A column jib turns on two flanged bearing units, and each needs a bracket that holds it out from the column; 80 brackets are needed a year. The slew axis runs 145.25 mm in front of the face of the column, a 177.8 mm square tube whose corners of 12 mm radius leave 153.8 mm flat, and each bearing has a 130 mm square flange with four M14 bolts on a 102 mm square and a shaft that ends at least 6 mm short of the flange's mounting face. At full load each bearing passes on about 8 kN in any horizontal direction over a half circle, acting 21 mm from that face; the lower one also carries 2.5 kN of weight, and a separate gusset may stand behind the bracket, indoors.

The bracket has to carry a sideways pull at 145 mm from the column without twisting the bearing. One flat plate does this, laser-cut from 15.88 mm S235, welded to the column by its straight edge and painted with it.

It is 150 mm wide, which leaves 24 mm from the bolt centres to the edges. Edge-on, the 8 kN gives 1.16 kN m at the weld, or about 20 MPa. The weight and the bearing's offset bend the plate flat-on, with about 0.6 kN m. Alone it would see close to 100 MPa, so the thickness suffices even before the gusset helps.

The four holes are 16 mm, and their clearance lets the bearings be lined up before tightening. There is no centre hole, because the shaft stops short of the plate. The front corners are rounded to 20 mm. The same plate, turned over, serves top and bottom.

The part in FreeCAD (millimetres):

```python
"""Bearing bracket."""

import FreeCAD as App
import Part
from FreeCAD import Vector

SHEET_16 = 15.88
FRAME_W = 50.8
CLEAR = {5: 5.5, 6: 6.6, 8: 9, 10: 11, 12: 13.5, 14: 16, 16: 17.5, 20: 22}
TRACK_FLANGE = 31.75
TRACK_SLOT = 25.4
TRACK_W = TRACK_SLOT + 2 * TRACK_FLANGE
UCF_GRID = 102
BUFFER_H = 50
BRACKET_W, SLEW_OFFSET = 150, FRAME_W + BUFFER_H + TRACK_W / 2  # the offset, from the column's face to the slew axis, leaves room for a stop arm, its rubber buffer and half the width of the jib's track

bracket = Part.makeBox(SLEW_OFFSET + BRACKET_W / 2, BRACKET_W, SHEET_16, Vector(-SLEW_OFFSET, -BRACKET_W / 2, 0))
corners = [
    e for e in bracket.Edges
    if e.CenterOfMass.x > BRACKET_W / 2 - 0.01 and e.BoundBox.ZLength > SHEET_16 / 2
]
bracket = bracket.makeFillet(20, corners)
holes = [
    Part.makeCylinder(CLEAR[14] / 2, SHEET_16 + 2, Vector(x, y, -1))
    for x in (-UCF_GRID / 2, UCF_GRID / 2)
    for y in (-UCF_GRID / 2, UCF_GRID / 2)
]
bracket = bracket.cut(holes)

result = bracket
Part.show(result)
```
